A proportional gas valve meters flow by lifting a plunger only 9 to 18 µm. Any rubbing would make it stick, so it hangs on two identical flexures, and we need that flexure.

Radially, from the plunger's axis:
- An M3 stud passes through the centre. The hub is clamped flat between faces up to 5.8 mm across.
- The rim lies in a 14.5 mm bore and is clamped flat everywhere outside 12.5 mm diameter.

The two flexures are held 2.7 mm apart. The plunger has 0.15 mm of clearance all round in its tube and must never use it up, although the magnet pulls sideways as well as up.

Full lift is 0.5 mm. The magnet pulls with only about 1.4 N at the seat when its coil is hot, so the pair may take no more than 0.2 N at working lift, and 4 N at full lift. Dry process gas surrounds them. Yearly need: 480.

The plunger must move freely along its axis and hardly at all across it. A thin flat disc with curved arms does both: the arms bend easily out of their plane but are stiff within it. Two discs set apart also stop the plunger tilting.

Three slots, each 0.45 mm wide, wind outward through 220 degrees and leave three long arms. They stay between the hub and rim clamps, so the arms flex over their whole length.

At 0.15 mm thick I estimate 3.2 N/mm a disc, still to be tested. The pair then takes 2 x 3.2 x 0.018 = 0.12 N at working lift and 3.2 N at 0.5 mm. Stiffness rises with the cube of thickness, so 0.2 mm strip would more than double both.

The 3.05 mm hole and 14.45 mm rim centre the disc on stud and bore. It is laser-cut from hard 301 strip, which needs no heat treatment that could warp it. Electropolishing rounds the cut edges, where fatigue cracks would start.

CAD program (FreeCAD, mm):

```python
"""Crown spring. Three curved arms between hub and rim: soft along the axis, stiff across it."""

import FreeCAD as App
import Part
from FreeCAD import Vector

POLE_SEAT = 14.5
HOLDER_THREAD = 3
CROWN_T = 0.15
CROWN_SLOT, CROWN_SLOT_R, CROWN_SLOT_SWEEP = 0.45, (3.3, 4.4, 5.8), 220  # each of three slots winds outward through these radii

Z = Vector(0, 0, 1)


def make_ring(outside, inside, height):
    return Part.makeCylinder(outside / 2, height).cut(Part.makeCylinder(inside / 2, height))


def slot_arc(points, width):
    """Face of a round-ended slot along the counterclockwise arc through three points."""
    center = Part.Circle(*points).Center
    radials = [(p - center).normalize() for p in points]
    inner = [p - r * (width / 2) for p, r in zip(points, radials)]
    outer = [p + r * (width / 2) for p, r in zip(points, radials)]
    start_tip = points[0] - Z.cross(radials[0]) * (width / 2)
    end_tip = points[2] + Z.cross(radials[2]) * (width / 2)
    arcs = [
        Part.Arc(*outer),
        Part.Arc(outer[2], end_tip, inner[2]),
        Part.Arc(inner[2], inner[1], inner[0]),
        Part.Arc(inner[0], start_tip, outer[0]),
    ]
    return Part.Face(Part.Wire([a.toShape() for a in arcs]))


spring = make_ring(POLE_SEAT - 0.05, HOLDER_THREAD + 0.05, CROWN_T)
arc = [App.Rotation(Z, k * CROWN_SLOT_SWEEP / 2).multVec(Vector(r, 0, 0)) for k, r in enumerate(CROWN_SLOT_R)]
slot = slot_arc(arc, CROWN_SLOT).extrude(Vector(0, 0, 2 * CROWN_T)).translated(Vector(0, 0, -CROWN_T / 2))
for i in range(3):
    spring = spring.cut(slot.rotated(Vector(0, 0, 0), Z, i * 120))

result = spring
Part.show(result)
```
